A robot's sweeping roller is driven at one end and runs free at the other. This part closes the free end and carries the roller on a ball bearing.

Distances are from the end of the roller's core, outward.
- Core: ABS, 20 mm across, with a 6 mm square hole right through. Blades and bristle strips lie in open slots in it and must not slide out.
- Bearing: 684, 4 mm bore, 9 mm outside, 4 mm wide, sitting from 8 to 12 mm. Its inner ring may be touched up to 5.6 mm across.
- The blade tips run at a radius of 20 mm.
- Load: 15 N radial when the robot rests on the roller; 1,200 rpm.
- Long hair winds toward the bearing.
- 100,000 a year.

A collar 30 mm across and 2 mm thick covers the ends of the slots, so blades and strips stay in. It also stands 5 mm proud of the core and turns hair back before it reaches the bearing.

Inward, a 5.94 mm square peg goes 12 mm into the core and is glued. Its draft leaves 0.15 mm a side at its end, so the peg alone would let the spindle lean by nearly 1°. The collar is therefore held flat on the core's end while the glue sets, and this keeps the spindle in line with the roller.

Outward, a 5.2 mm neck makes the shoulder for the bearing's inner ring, and a 3.85 mm spindle enters its bore with room for adhesive. With 15 N at the bearing's middle, the neck sees 15 × 8 = 120 N·mm at the collar, about 9 MPa. The roller turns under this load, so the stress reverses 20 times a second, and in a sharp corner at the collar it would rise about threefold, to 27 MPa. A radius of 1 mm there brings the peak down to about 14 MPa. That is still too much for ABS, which bears little more than 10 MPa over millions of turns, so the cap is moulded in PA6 with 30% glass fibre, which bears about 25 MPa, even when moist. The corner at the spindle's root stays sharp, so that the bearing seats on its shoulder: 15 × 2 = 30 N·mm gives 5 MPa there, and threefold is 15 MPa. Epoxy bonds the cap to the core and the bearing. No steel shaft is needed.

A 2.4 mm core hole runs from the peg's end into the neck, up to 5 mm, and keeps the walls round it at 1.4 to 1.7 mm. The last 3 mm of the neck and the spindle are solid, 5.2 and 3.9 mm thick, and may sink a little. That does no harm: nothing fits round the neck, and adhesive fills the gap round the spindle. The mould parts at the collar.

The part in FreeCAD (millimetres):

```python
"""Idle cap, of PA6 with 30% glass fibre."""

import FreeCAD as App
import Part
from FreeCAD import Vector
from math import radians, tan

DRAFT = 0.6
PEG = 6


def rectangle(size, r, z):
    c = size / 2 - r
    centres = [(c, c), (-c, c), (-c, -c), (c, -c)]
    arcs = [
        Part.makeCircle(r, Vector(x, y, z), Vector(0, 0, 1), 90 * i, 90 * (i + 1))
        for i, (x, y) in enumerate(centres)
    ]
    edges = []
    for i, arc in enumerate(arcs):
        following = arcs[(i + 1) % 4]
        edges += [arc, Part.makeLine(arc.Vertexes[-1].Point, following.Vertexes[0].Point)]
    return Part.Wire(edges)


def boss(d, root, tip):
    """Round posts, d across at the tip."""
    height = tip - root
    wide = d / 2 + height * tan(radians(DRAFT))
    return Part.makeCone(wide, d / 2, height, Vector(0, 0, root))


def cored(d, mouth, end):
    """Drafted holes, d across at their inner end."""
    return boss(d, mouth, end)


def roller_cap():
    """A hair collar on a square peg; z points out of the core"""
    collar = Part.makeCylinder(15, 2)
    size, r, height = PEG - 0.06, 0.5, 12
    inset = height * tan(radians(DRAFT))
    peg = Part.makeLoft(
        [rectangle(size - 2 * inset, r - inset, -height), rectangle(size, r, 0)],
        True,
        True,
    )
    return collar.fuse(peg)


p = roller_cap().fuse(boss(5.2, 2, 8)).removeSplitter()
neck = [e for e in p.Edges if abs(e.CenterOfMass.z - 2) < 0.1 and e.Length < 20]
p = p.makeFillet(1, neck)  # the neck's root, which bends to and fro with each turn
p = p.fuse(boss(3.85, 8, 12))  # the 684 bearing is bonded on
p = p.cut(cored(2.4, -12, 5))

result = p.removeSplitter()
Part.show(result)
```
